Job: the closing disc of a DN100 water valve, turning 90° between shut and open, wetted all over, with 16 bar on either side.

It seals in a rubber seat of 100 mm bore, 7 mm thick, bonded into the body. Above and below, the rubber has flats 48.3 mm from the pipe's axis, and the disc has to seal on those round the stem at every angle. The stem passes right through: 14 mm round below, a 14 mm square from 20 to 45 mm above the axis, and 18 mm round above that. No holes may open from the stem to the water. Torque is 40 N m in use and 225 N m if something jams. The grade and the size must be readable on it. Quantity is 3,000 a year.

The water and the polished rim call for stainless, and the thin wings on a thick hub for investment casting, so it is cast 304 with the gate on the hub.

The rim is turned to a 101.8 mm sphere, which squeezes the seat by 0.9 mm on the radius. Its edges are rounded to 2 mm and polished so they slide into the rubber without cutting it. The wings are 7 mm thick, to leave the open bore clear.

The hub is 28 mm across and 98.4 mm long, so each flat end presses 0.9 mm into the rubber. A 14.05 mm square, 21 mm long, takes the torque without pins. Below it is a chamber 20.5 mm across and 6 mm high, where the broach runs out; 3.75 mm of wall remains there. An 18 mm counterbore guides the stem in at the top.

Two panels raised 1 mm on one face are there for the grade and size; the letters aren't modelled.

The model, in FreeCAD:

```python
"""Disc."""

import FreeCAD as App
import Part
from FreeCAD import Vector

BORE_D = 100
SQUEEZE = 0.9
DISC_HUB_D, DISC_HUB_L, DISC_T, DISC_BLEND, DISC_EDGE = 28, 98.4, 7, 4, 2
LABEL_X, LABEL_W, LABEL_LENGTHS, LABEL_H = 33, 12, (30, 21), 1
DISC_D = BORE_D + 2 * SQUEEZE
FOOT_BUSH, NECK_BUSH = (14, 16, 15), (18, 20, 20)  # bore, outside, length
TAIL_D, STEM_D = FOOT_BUSH[0], NECK_BUSH[0]
DRIVE_SQUARE, DRIVE_L, DRIVE_LEAD, DRIVE_PILOT, CHIP_ROOM, SQUARE_PLAY = 14, 21, 4, 14.3, (20.5, 6), 0.05
DRIVE_Z = DISC_HUB_L / 2 - DRIVE_LEAD - DRIVE_L
X, Y, Z = Vector(1, 0, 0), Vector(0, 1, 0), Vector(0, 0, 1)


def rod(d, z0, z1):
    return Part.makeCylinder(d / 2, z1 - z0, Vector(0, 0, z0))


def centred_box(length, width, height):
    return Part.makeBox(length, width, height, Vector(-length / 2, -width / 2, -height / 2))


def is_along(edge, axis):
    return isinstance(edge.Curve, Part.Line) and abs(edge.Curve.Direction.dot(axis)) > 0.999


def disc_casting(stock=0.0):
    """Wings and hub, trimmed to a sphere whose edges are rounded, with stock on the rim."""
    casting = rod(DISC_HUB_D, -DISC_D, DISC_D)
    casting = casting.fuse(centred_box(2 * DISC_D, DISC_T, 2 * DISC_D)).removeSplitter()
    roots = [e for e in casting.Edges if is_along(e, Z) and abs(e.CenterOfMass.x) < DISC_HUB_D / 2]
    casting = casting.makeFillet(DISC_BLEND, roots)

    sphere = Part.makeSphere(DISC_D / 2 + stock).rotated(Vector(), X, 90)
    casting = casting.common(sphere)
    # both sides of the rim
    rim = [e for e in casting.Edges if not is_along(e, Z) and abs(e.CenterOfMass.y) > DISC_T / 4]
    casting = casting.makeFillet(DISC_EDGE + 2.5 * stock, rim)
    casting = casting.common(centred_box(2 * DISC_D, DISC_D, DISC_HUB_L))

    # panels for the grade and the size
    for x, length in zip((-LABEL_X, LABEL_X), LABEL_LENGTHS):
        # rooted in the middle of the wing, with the bevel ending on its face
        panel = Part.makeBox(
            LABEL_W,
            DISC_T / 2 + LABEL_H,
            length,
            Vector(x - LABEL_W / 2, -DISC_T / 2 - LABEL_H, -length / 2),
        )
        panel = panel.makeFillet(1.5, [e for e in panel.Edges if is_along(e, Y)])
        outline = [e for e in panel.Edges if e.CenterOfMass.y < -DISC_T / 2]
        panel = panel.makeChamfer(LABEL_H, outline)
        casting = casting.fuse(panel)
    return casting


top = DISC_HUB_L / 2
square = DRIVE_SQUARE + SQUARE_PLAY
disc = disc_casting()
disc = disc.cut(rod(TAIL_D, -top, top))
disc = disc.cut(rod(DRIVE_PILOT, DRIVE_Z, top))
disc = disc.cut(rod(STEM_D, top - DRIVE_LEAD, top))
disc = disc.cut(rod(CHIP_ROOM[0], DRIVE_Z - CHIP_ROOM[1], DRIVE_Z))  # the broach runs out in it
disc = disc.cut(Part.makeBox(square, square, top, Vector(-square / 2, -square / 2, DRIVE_Z)))

result = disc.removeSplitter()
Part.show(result)
```
